Five kilograms of books need a place off the floor, at the back of a desk's knee space. The part spans two upright sides whose inner faces are 776 mm apart.

Depths are from the sides' front edge, heights from the floor. Each side has connector bolts at depths 255 and 335 and an 8 x 30 mm dowel at 295, all at height 332.5. The bolts lock into 15 mm cams set 24 mm from the joint. The sides' rear edges are at 380; a thin back panel is nailed there and also needs an edge to nail to at height 332.5. A rail on edge runs below, its top at 324.5 and its front face at 360.

A child's shins come in from the front, so stay behind depth 180. Dry bedroom, wiped now and then. 10,000 a year.

A plain 776 x 170 x 15 mm board does this. It runs from depth 210 to the sides' rear edges, where the back panel is nailed to it.

With 50 N spread along it, a simple beam of this section (E = 3,000 MPa) sags 2.1 mm in the middle. The rear does better: it comes to rest on the rail after 0.5 mm. That gap also lets both boards be fitted without fighting over height.

MDF, sawn and painted, gives a sealed front edge without banding. That edge is rounded 1.5 mm top and bottom because shins meet it.

The cam bores are 12 mm deep and open underneath, so the upper face is clean. Two cams at each end stand 40 mm either side of the dowel and keep the board from twisting.

The part in CadQuery (millimetres):

```python
"""Shelf, drawn upside down: z = 0 is its underside, at height 325, and +Y is its front.

The origin is midway between the sides, at depth 295.
"""

from math import radians, tan
import cadquery as cq

LEFT, RIGHT = 1, -1
BOARD = 15
OPENING = 776  # between the sides
EDGE_R = 1.5
SHELF_D = 170
CAM_D = 15
CAM_SET = 24
CAM_DEEP = 12
BOLT_BORE = 8
DOWEL_D = 8
DOWEL_IN_EDGE = 21
DRILL_POINT = 118
SHELF_CAMS = (-40, 40)  # either side of a dowel


def drill(x, hand, d, depth):
    """Into an edge, where the hole ends in the drill's point."""
    point = d / 2 / tan(radians(DRILL_POINT / 2))
    return (
        cq.Workplane("XY", origin=(x, 0, -BOARD / 2))
        .polyline([(0, 0), (hand * (depth + point), 0), (hand * depth, d / 2), (0, d / 2)])
        .close()
        .revolve(360, (0, 0, 0), (1, 0, 0))
    )


shelf = (
    cq.Workplane("XY")
    .rect(OPENING, SHELF_D)
    .extrude(-BOARD)
    .edges("|X and >Y")
    .fillet(EDGE_R)
)

cams = (
    cq.Workplane("XY")
    .pushPoints([(hand * (OPENING / 2 - CAM_SET), y) for hand in (LEFT, RIGHT) for y in SHELF_CAMS])
    .circle(CAM_D / 2)
    .extrude(-CAM_DEEP)
)
shelf = shelf.cut(cams)

for hand in (LEFT, RIGHT):
    x = -hand * OPENING / 2
    bolts = (
        cq.Workplane("YZ", origin=(x, 0, -BOARD / 2))
        .pushPoints([(y, 0) for y in SHELF_CAMS])
        .circle(BOLT_BORE / 2)
        .extrude(hand * CAM_SET)
    )
    shelf = shelf.cut(bolts).cut(drill(x, hand, DOWEL_D, DOWEL_IN_EDGE))

result = shelf
```
